Wanted: the hollow shaft of a robot joint's motor. It runs at 3,030 rpm with 1.5 N m at the peak, round a 15 mm cable tube that turns slowly inside it. Heights are from the joint's output face:

- lip seal for a 19 mm shaft, −4 to 0
- gear cam, bore 19 mm, 0.5 to 12.5, pushed on from the front, with two opposed M3 set screws at 3
- lip seal for 20 mm, 21.5 to 25.5
- two ball bearings 20 × 32 × 7, starting at 26.5 and 65.5, pressed on from either end
- rotor, bore 23.5 mm, 39 to 64, bonded, fitted from the rear
- brake hub, bore 19 mm, 73.5 to 80.5, with two flats 18.03 mm apart from 75 on
- encoder hub, bore 19 mm, 81 to 86, bonded

Grease lies between the seals. 3,000 a year.

The seals wear a soft shaft, so I choose 42CrMo4, turned, induction hardened where the two lips run, and ground on the seats.

A 16 mm bore leaves 0.5 mm round the cable tube. The wall is thinnest at the flats, 1 mm. Taken as an 18 mm tube, it sees 1,500 × 9 / 3,870 = 3.5 N/mm² at the peak, so the thin wall is no risk in torsion.

Diameters step up from both ends so that everything slides to its place. The second seal's track is 19.9 mm, 0.1 mm under the bearing's bore, which lets the front bearing pass without scoring it. The bearings stop against the 23.5 mm middle, and the rotor against a 25 mm collar.

Two short flats take the cam's set screws, and their ends keep the cam from sliding off. A longer pair at the tail drives the brake hub. Reliefs 0.2 mm deep give the grinding wheel its run-out.

The part in build123d (millimetres):

```python
"""Large motor shaft."""

from dataclasses import dataclass
from build123d import *

PLAY = 0.03  # off the diameter of a pilot that centres gear or brake; the nose is ground to the gauge, the tail turned to it
GLUE = 0.04  # bond line, on the diameter
BEARING_TIGHT = 0.01  # k5 seat of a ball bearing
TRACK_UNDER = 0.1  # a seal's track is this much under the bearing that passes over it
LEAD_IN = 0.5
EDGE = 0.3
BARREL_WALL = 3.2
GEAR_Z = 4.5
SEAM_SEAL_WALL = 2
MOTOR_FLANGE_T = 4.5
MOTOR_FLOOR = 2.5
CAM_Z, CAM_HUB, CAM_GAP = GEAR_Z + 1, 5, 0.5  # face of the wave generator, its hub, which stands out of the flexspline's mouth, and the gap to the nose seal
FLAT_DEPTH, FLAT_W = 0.5, 3.5  # flats on the motor shaft; the ends of the front pair keep the wave generator from sliding off
RELIEF_W, RELIEF_DEPTH = 1, 0.2  # run-outs for the wheel at its ground seats
PLATE_T, PLATE_FLOOR, SPRING_GAP = 7, 2, 1  # rear plate
BRAKE_T = 13
CODE_T = 1.5
READER_GAP = 1.3
CODE_LIP = 0.6
CODE_BOSS = 5.1
TUBE_BEARING_W = 4
SHORT_PILLAR = 5
LONG_PILLAR = 9
BOARD_T = 1.6
CAP_LIP = 0.9
CAP_REBATE = 1.1


@dataclass(eq=False)
class Size:
    """One size of joint. Heights run along its axis, from the face of the link that carries its output toward its cap."""

    name: str
    d: float  # housing
    length: float  # to the seat of the cap
    branch_z: float
    branch_x: float  # from the axis to the face of the branch
    blend: float
    disc_d: float  # centre of the cap
    cap_pcd: float
    gear: int  # catalogue size of the strain wave gear
    gear_d: float  # its flange
    gear_pcd: float
    output_pcd: float
    output_bolts: int  # M3 screws from the output flange into the bearing
    gear_bolts: tuple  # on the gear's circle, in each quarter, from the branch: M3 screws that hold the drive in its housing
    tie_bolt: float  # the screw that ties gear and motor into one unit
    driver_ways: tuple  # plain holes through which the captive flange screws are driven
    flange_bolts: tuple  # those screws, all round
    gear_screw: int  # length
    output_screw: int  # length
    spline_d: float  # circular spline
    spline_t: float
    race_t: float  # crossed roller bearing
    flex_d: float  # bore of the flexspline
    hat_t: float  # its flange
    ledge_t: float  # the ledge in the housing that the drive is screwed to
    stator_d: float
    rotor_d: float
    stack: float
    end_turns: float
    bearing: tuple  # number, bore, outside, width and shoulder of the motor's ball bearings
    spring: tuple  # waves of their preload washer, and its force in N as fitted
    tube_bearing: tuple  # number, bore and outside of the cable tube's ball bearing
    nose_seal: tuple  # bore, outside, width
    motor_seal: tuple
    brake_d: float
    brake_pcd: float
    link_wall: float  # of the link tube
    spigot_d: float
    link_screw: int  # thread of the slanted screws
    link_spot_d: float
    link_screws_at: tuple  # where they cross the seam: to each side, toward the cap and toward the gear
    rated: float  # N m at the joint: the mean torque that the gear bears; the motor gives 7 to 10 % more through it, at 73 % efficiency
    peak: float

    def __post_init__(self):
        self.tube_d = self.d - 0.4  # branches and link tubes are as thick as the barrels; 0.2 a side is left for the blend to run out
        self.room_d = self.d - 2 * BARREL_WALL
        self.motor_d = self.stator_d + 6.5
        self.plate_d = self.stator_d + 1
        self.ledge_d = self.motor_d + 0.5
        self.pilot_d = self.spline_d
        self.seam_seal_d = self.gear_d + 2 * SEAM_SEAL_WALL
        self.race_d = self.output_pcd + 9
        self.brim_d = self.race_d - 2
        self.link_pin_r = self.d / 2 - 7.5
        self.flange_cord_d = self.gear_pcd - 9
        self.link_cord_d = self.d - 9
        self.lip_d = self.d - 2 * CAP_LIP
        self.rebate_d = self.disc_d + 2 * CAP_REBATE
        _, self.journal_d, self.bearing_d, self.bearing_w, self.collar_d = self.bearing
        _, self.cable_tube_d, self.tube_bearing_d = self.tube_bearing
        self.spring_d = self.bearing_d - 0.4
        self.nose_d = self.nose_seal[0]
        self.cam_hub_d = self.nose_d + 8
        self.track_d = self.journal_d - TRACK_UNDER
        self.brake_pilot_d = self.bearing_d - 4
        self.shaft_bore = self.cable_tube_d + 1
        self.cable_bore = self.cable_tube_d - 2
        self.code_hub_d = self.tube_bearing_d + 3
        # the stack, from the output to the cap
        self.nose_seal_top = CAM_Z - CAM_HUB - CAM_GAP
        self.nose_seal_z = self.nose_seal_top - self.nose_seal[2]
        self.set_screw_z = CAM_Z - CAM_HUB / 2
        self.race_z = GEAR_Z + self.spline_t
        self.cam_shoulder_z = self.race_z - 1
        self.hat_z = self.race_z + self.race_t
        self.motor_z = self.hat_z + self.hat_t
        self.ledge_z = self.motor_z + MOTOR_FLANGE_T
        self.ledge_top = self.ledge_z + self.ledge_t
        self.outer_race_z = self.ledge_z - 0.5 - self.gear_screw
        self.floor_z = self.motor_z + MOTOR_FLOOR
        self.front_bearing_z = self.floor_z - 1 - self.bearing_w
        self.motor_seal_z = self.front_bearing_z - 1 - self.motor_seal[2]
        self.stack_z = self.floor_z + 1 + self.end_turns
        self.stack_top = self.stack_z + self.stack
        self.plate_z = self.stack_top + self.end_turns + 1
        self.brake_z = self.plate_z + PLATE_T
        self.spring_z = self.brake_z - PLATE_FLOOR - SPRING_GAP
        self.rear_bearing_z = self.spring_z - self.bearing_w
        self.hub_z = self.spring_z + SPRING_GAP
        self.brake_top = self.brake_z + BRAKE_T
        self.encoder_z = self.brake_top + SHORT_PILLAR
        self.motor_code_z = self.encoder_z - READER_GAP - CODE_T
        self.tube_bearing_z = self.motor_code_z - 0.1 - TUBE_BEARING_W
        self.shaft_end = self.tube_bearing_z - CODE_LIP
        self.output_code_z = self.encoder_z + BOARD_T + READER_GAP
        self.tube_top = self.output_code_z + CODE_BOSS
        self.board_z = self.encoder_z + BOARD_T + LONG_PILLAR


LARGE = Size(
    "Large", d=89, length=110, branch_z=59, branch_x=55, blend=8, disc_d=71, cap_pcd=81,
    gear=20, gear_d=82, gear_pcd=76, output_pcd=58, output_bolts=16, gear_bolts=(0, 30, 60), tie_bolt=10, driver_ways=(20, 50, 80),
    flange_bolts=tuple(range(20, 360, 30)), gear_screw=20, output_screw=20,
    spline_d=66, spline_t=9, race_t=15.5, flex_d=50, hat_t=3, ledge_t=6,
    stator_d=62, rotor_d=37, stack=24, end_turns=4, bearing=(6804, 20, 32, 7, 23.5), spring=(4, 42), tube_bearing=(6702, 15, 21),
    nose_seal=(19, 27, 4), motor_seal=(20, 26, 4),
    brake_d=60, brake_pcd=53, link_wall=6, spigot_d=28, link_screw=5, link_spot_d=9.5, link_screws_at=(20, 20, -22), rated=64, peak=107)


def turn(*corners, mode=Mode.ADD):
    """Revolves a half section about z. Corners are (diameter, z); a third number is a chamfer or, if negative, a radius."""
    with BuildSketch(Plane.XZ) as half:
        Polygon(*[(d / 2, z) for d, z, *_ in corners], align=None)
        for d, z, size in (c for c in corners if len(c) == 3):
            corner = half.vertices().sort_by_distance((d / 2, z, 0))[0]
            chamfer(corner, size) if size > 0 else fillet(corner, -size)
    revolve(half.sketch, Axis.Z, mode=mode)


def ring(bore, d, z0, z1, mode=Mode.ADD):
    turn((bore, z0), (d, z0), (d, z1), (bore, z1), mode=mode)


def circle_of(pcd, count, first=0.0, z=0.0):
    return [Pos(0, 0, z) * place for place in PolarLocations(pcd / 2, count, first).local_locations]


def shaft_flats(j):
    """From and to of the flats for the wave generator's set screws and for the brake hub."""
    return (j.set_screw_z - FLAT_W / 2, j.set_screw_z + FLAT_W / 2), (j.hub_z + 1, j.shaft_end)


def ground_seats(j):
    """Nose, seal track, front journal and rear journal of the motor shaft: diameter, from, to, and where the relief at the shoulder starts."""
    journal_d, track_end, collar = j.journal_d + BEARING_TIGHT, j.front_bearing_z - 0.3, j.front_bearing_z + j.bearing_w
    return ((j.nose_d - PLAY, j.nose_seal_z + 0.5, j.cam_shoulder_z, j.cam_shoulder_z - RELIEF_W), (j.track_d, j.cam_shoulder_z, track_end, track_end - RELIEF_W),
            (journal_d, track_end, collar, collar - RELIEF_W), (journal_d, j.rear_bearing_z, j.hub_z, j.rear_bearing_z))


j = LARGE
stock = 0.0

(tail_d, start, *_), (_, _, track_end, _), (bearing_d, _, collar, _), _ = seats = ground_seats(j)
nose_d, track_d, journal_d = (d + 2 * stock for d in (tail_d, j.track_d, bearing_d))
rotor_d, stop_d, rotor_z, end = j.collar_d - GLUE, j.collar_d + 1.5, j.stack_z - 0.5, j.shaft_end
with BuildPart() as part:
    turn((j.shaft_bore, start), (nose_d, start, LEAD_IN + stock), (nose_d, j.cam_shoulder_z), (track_d, j.cam_shoulder_z, 0.2 + stock),
         (track_d, track_end), (journal_d, track_end), (journal_d, collar), (j.collar_d, collar), (j.collar_d, rotor_z - 2), (stop_d, rotor_z - 2),
         (stop_d, rotor_z), (rotor_d, rotor_z), (rotor_d, j.rear_bearing_z, 0.2), (journal_d, j.rear_bearing_z), (journal_d, j.hub_z, 0.2 + stock),
         (tail_d, j.hub_z), (tail_d, end, EDGE), (j.shaft_bore, end))
    for d, *_, relief in seats:
        ring(d - 2 * RELIEF_DEPTH, j.collar_d, relief, relief + RELIEF_W, Mode.SUBTRACT)
    for z0, z1 in shaft_flats(j):
        with Locations(*circle_of(j.nose_d - 2 * FLAT_DEPTH, 2, z=z0)):
            Box(2, j.nose_d, z1 - z0, align=(Align.MIN, Align.CENTER, Align.MIN), mode=Mode.SUBTRACT)

result = part.part
```
